When a mowing bar is unhooked from its carrier it must stand by itself, on its two skids and a leg. This part is the leg's upright, which slides by hand through a clamp on the bar's frame.

The clamp has a 19.5 mm bore and is 50.8 mm high; its middle is 355 mm above level ground. A hand lever presses an M10 screw on the upright from the side. A steel foot 12 mm thick is welded underneath, and when raised it must come up against the clamp. On a slope the ground can lie 120 mm lower than under the skids. The leg carries up to 500 N, and somebody may lean on the tool with 200 N sideways. It must not drop out of the clamp when the lever is loose. One a machine, 150 a year, always outdoors.

Round bar of 19.05 mm is a stock size and slides in the 19.5 mm bore, so besides the bevel named below it is only sawn, drilled and tapped. The foot is welded on, and both are zinc plated together, because paint would scrape off in the clamp.

The lower end has a bevel of 5 mm at 45 degrees, which the weld fills, ground flush with the rod. A square end would leave the weld no room: a 4 mm fillet round the rod, about 27 mm wide, would catch on the clamp's bore and keep the raised foot almost 4 mm off the clamp.

The length is 520 mm. On level ground the foot drops 318 mm and 152 mm of rod still stand above the clamp, so it can follow the ground 120 mm lower with some to spare.

With the ground 120 mm lower, a sideways push of 200 N bends the rod over the 450 mm below the clamp with about 133 MPa, and it gives about 4.5 mm at the foot. S355 takes that easily, so tube or a thicker bar would gain nothing.

The top has an M8 thread, 14 mm deep, for a screw and a washer wider than the bore. They stop the rod from falling through.

The part in OpenSCAD (millimetres):

```openscad
// Stand rod, upright; z = 0 is its lower end, on top of the foot.

$fn = 96;

STAND_D = 19.05;
STAND_LENGTH = 520;
STAND_BEVEL = 5;  // at 45 degrees; the foot's weld fills it, ground flush to pass the clamp's bore

THREAD_D = 8;  // M8
PITCH = 1.25;
CORE_D = 6.8;  // the stock tap drill
THREAD_DEPTH = 14;

eps = 0.01;


// Blind thread down from z = 0, drilled three pitches deeper, ending in the drill's point.
module tapped(d, core_d, pitch, depth) {
    drill_depth = depth + 3 * pitch;
    rotate_extrude()
        polygon([
            [0, eps],
            [0, -drill_depth - 0.3 * core_d],
            [core_d / 2, -drill_depth],
            [core_d / 2, -depth],
            [d / 2, -depth],
            [d / 2, eps]
        ]);
}


difference() {
    rotate_extrude()
        polygon([
            [0, 0],
            [STAND_D / 2 - STAND_BEVEL, 0],
            [STAND_D / 2, STAND_BEVEL],
            [STAND_D / 2, STAND_LENGTH],
            [0, STAND_LENGTH]
        ]);
    translate([0, 0, STAND_LENGTH])
        tapped(THREAD_D, CORE_D, PITCH, THREAD_DEPTH);
}
```
